When the rescue parachute opens, four 1.5 mm cords lift the aircraft. Each cord ends in a spliced eye, and we need the piece that the eye goes round.

It stands on the hub's deck, on an M3 screw that passes down through a battery tray into an arm root. The tray's underside must sit 6 mm above the deck, and this piece carries it there. The canopy's wall passes 7 mm from the screw's axis. The cord leaves upward and to one side, and must not touch the edge of the tray's 1.2 mm sheet, which on the canopy's side runs round the screw's axis at 4.5 mm. The screw may come to rest at any angle.

Worst load: 95 N upward from one cord, when two of the four take the whole shock. 400 a year.

Because the piece may stop at any angle on its screw, I make it round: a spool, turned from 6061 bar in one chucking, parted off and faced to 6 mm.

The bore is 3.2 mm for the M3 screw. The eye lies round a 7.5 mm waist, 4.5 mm high, which leaves room for the 1.5 mm cord and its splice. Above it a rim of 11 mm, 1.5 mm thick, reaches 1.75 mm past the waist. That is more than the cord's thickness, so the eye lies wholly under the rim. At 5.5 mm radius the rim stands 1 mm past the tray's edge and holds the cord off it. It also clears the canopy's wall.

The cord pulls on one side of the rim, so I count on only a quarter of the ring, π × 7.5 / 4 = 5.9 mm wide. The pull of 95 N shears it over 5.9 × 1.5 = 8.8 mm², at 11 MPa. At the rim's very edge it also bends it, with 6 × 95 × 1.75 / (5.9 × 1.5²) = 75 MPa, where 6061-T6 yields at about 240. What matters more is the cord, so the rim's lower edge has a 0.6 mm chamfer and the spools are tumbled until no edge can cut. Anodising follows.

The model, in build123d:

```python
"""Bridle spool. Its rim keeps the cord off the tray's edge."""

from build123d import *

M3_CLOSE = 3.2
TRAY_LIFT = 6
SPOOL_WAIST = 7.5
SPOOL_D = 11
SPOOL_RIM = 1.5


def turned(profile):
    """A solid of revolution about z from points (r, z)."""
    with BuildPart() as part:
        with BuildSketch(Plane.XZ):
            Polygon(*profile, align=None)
        revolve(axis=Axis.Z)
    return part.part


bore, waist, r, under = M3_CLOSE / 2, SPOOL_WAIST / 2, SPOOL_D / 2, TRAY_LIFT - SPOOL_RIM

result = turned([(bore, 0), (waist - 0.2, 0), (waist, 0.2), (waist, under), (r - 0.6, under), (r, under + 0.6), (r, TRAY_LIFT - 0.2), (r - 0.2, TRAY_LIFT), (bore, TRAY_LIFT)])
```
